Between two spray zones the hood needs an upright on each side. It carries the roof and closes the side of the partition.

Heights are from the cross rail on which it stands; sideways sizes are from the machine's middle. The cross rail is 50 mm wide and ends at 750 mm, where a lengthwise rail of the same height goes on. At 658.5 mm up, two 40 mm square roof tubes meet: one runs lengthwise, 712 to 752 mm out, and the other comes across from the middle and ends at 712 mm. Both need support.

The partition's curtain reaches out to 668 mm from 335 mm up, but only to 540 mm below that, where the crates' side guide passes. The lips of the side doors come in to 753 mm. A low baffle, 20 mm deep along the belt, is fixed between the two posts from 72 to 166 mm up.

Roof, doors and guides weigh about 220 kg; assume that the four posts carry all of it. Spray at up to 80 °C hits them constantly. 160 a year.

The room between curtain and door is 85 mm wide, and two 40 mm tubes have to rest side by side in it. Rectangular tube of 80 × 40 × 2 mm in stainless 304 fits this directly, sawn square to 658.5 mm and TIG-welded.

Its 80 mm lie across the machine, from 672 to 752 mm. The lengthwise roof tube rests on the outer half and the cross tube on the inner half. Together they cover the post's whole upper end, and the rails below cover its foot, so no separate caps are needed against the spray.

From 335 mm up, the inner face stands 4 mm from the curtain's edge, so the post itself closes the side of the partition there. Below that, 672 − 540 = 132 mm stay open for the guide, and some spray can pass, so there the side isn't closed as it should be. The guide's back is at 590 mm: from 600 to 668 mm the curtain must hang as low as it does in the middle. That leaves 600 − 540 = 60 mm for the guide, and the 4 mm at the post. The baffle's ends are welded to the same face, which at 40 mm is wide enough for its 20 mm depth.

Strength doesn't decide the size: 220 × 9.81 / 4 = 540 N on 460 mm² is about 1 MPa.

The part in FreeCAD (millimetres):

```python
"""Mid post, about the middle of its foot, which stands 712 mm from the machine's middle; x lies across the machine, z up."""

import FreeCAD as App
import Part
from FreeCAD import Vector

T = 1.5  # roof sheet, which lies on the roof tubes
TUBE, TUBE_WALL = 50, 2
UNDER_Z = 710
BED_Z = UNDER_Z + TUBE
ROOF_Z = 1460
ROOF_TUBE = 40
EAVE_Z = ROOF_Z - T - ROOF_TUBE
MID_POST = 80

length = EAVE_Z - BED_Z
w = MID_POST
h = ROOF_TUBE
wall = TUBE_WALL

outer = Part.makeBox(w, h, length, Vector(-w / 2, -h / 2, 0))
corners = [e for e in outer.Edges if abs(e.Length - length) < 1e-6]
outer = outer.makeFillet(wall, corners)

bore = Part.makeBox(
    w - 2 * wall, h - 2 * wall, length, Vector(-w / 2 + wall, -h / 2 + wall, 0)
)

result = outer.cut(bore)
Part.show(result)
```
